- Two of these hold up the rear of a mower's roof frame, one on each side.
- Datum: the deck's top face at the post's centre. The deck has a 6 mm vent hole there.
- Above: the underside of a cross rail, 25 mm wide fore and aft, level, 212.5 mm over the datum.
- Outboard: the inside of the cover, 17.5 mm from the post's centre. Ahead: a motor, 33 mm from the centre.
- Load: people push on the roof with 400 N at 244 mm above the deck, shared by two posts.
- Outdoors, wet; coated together with the chassis after welding.
- 600 a year.

Each post takes 200 N at a height of 244 mm, so 49 N m at its foot. A square tube of 25 × 25 × 2 mm has a section modulus of about 1,230 mm³ with its rounded corners, which gives 40 MPa. S235 bears that several times over, and the wall is thick enough to weld without burning through.

The 25 mm side matches the rail's width, so the post's front and rear walls stand under the rail's walls. Half of it, 12.5 mm, leaves 5 mm to the cover.

The post is sawn square at both ends to 212.5 mm and has no other work done on it. The open foot stands over the deck's vent hole, so gas can leave while the chassis is welded and baked.

The part in build123d (millimetres):

```python
"""Rear post."""

from build123d import *

DECK_Z = 99
TUBE, TUBE_WALL, TUBE_R = 25, 2, 3
SHELL_T = 1.5
ROOF_Z = 343
CARRIER_T = 5
RAIL_Z = ROOF_Z - SHELL_T - CARRIER_T - TUBE / 2
REAR_POST_L = RAIL_Z - TUBE / 2 - DECK_Z


def tube_section(w, h, plane=Plane.XY):
    with BuildSketch(plane) as section:
        RectangleRounded(w, h, TUBE_R)
        RectangleRounded(w - 2 * TUBE_WALL, h - 2 * TUBE_WALL, TUBE_R - TUBE_WALL, mode=Mode.SUBTRACT)
    return section.sketch


with BuildPart() as post:
    extrude(tube_section(TUBE, TUBE), REAR_POST_L)

result = post.part
```
